A folded steel cover has a sloping front that meets each side wall at a right angle, with an open seam 0.3 mm wide and 71 mm long. Both sheets are 2 mm thick. The slope holds an emergency stop button that people strike with the palm, so it mustn't spring away from the sides. We need a piece behind each seam that ties the two sheets together and doesn't show from outside. Inside, the frame leaves 50 mm beside the side wall. The cover is powder coated afterwards and lives indoors. Quantity is 400 a year.

A plain angle does this: one leg behind the slope, the other behind the side wall. It is laser cut and folded from 2 mm DC01, the same sheet as its neighbours, so the spot welds join equal thicknesses.

Each leg is 20 mm wide. The bend takes 4 mm of that, which leaves 16 mm flat for the welding electrode and stays well inside the 50 mm of room. The length of 50 covers 70 per cent of the seam, enough for a row of spots, and stops short of the bend at the top and the free edge at the bottom.

Welding the seam itself would need grinding on a visible face. With spots on the hidden side, the seam stays as a fine line. The piece is small enough to tumble, and it is coated together with the cover.

The part in OpenSCAD (millimetres):

```openscad
// Corner cleat. Spot welded behind a seam, it ties the slope to the side. Origin: on its outer corner

$fn = 96;

SKIN = 2;  // sheet of the cleat and of the cover
SKIN_RADIUS = 2;  // inside radius of the bend
CLEAT_L = 50;
CLEAT_LEG = 20;

// A square below and left of the origin, with its corner at the origin rounded to r.
module rounded_corner(size, r) {
    hull() {
        translate([-r, -r]) circle(r);
        translate([-size, -size]) square([size, size - r]);
        translate([-size, -size]) square([size - r, size]);
    }
}

// The section of a sheet, t thick, bent square with inside radius r.
module bent(leg, t, r) {
    difference() {
        rounded_corner(leg, r + t);
        translate([-t, -t]) rounded_corner(leg, r);
    }
}

rotate([90, 0, 0])
    linear_extrude(height = CLEAT_L, center = true)
        bent(CLEAT_LEG, SKIN, SKIN_RADIUS);
```
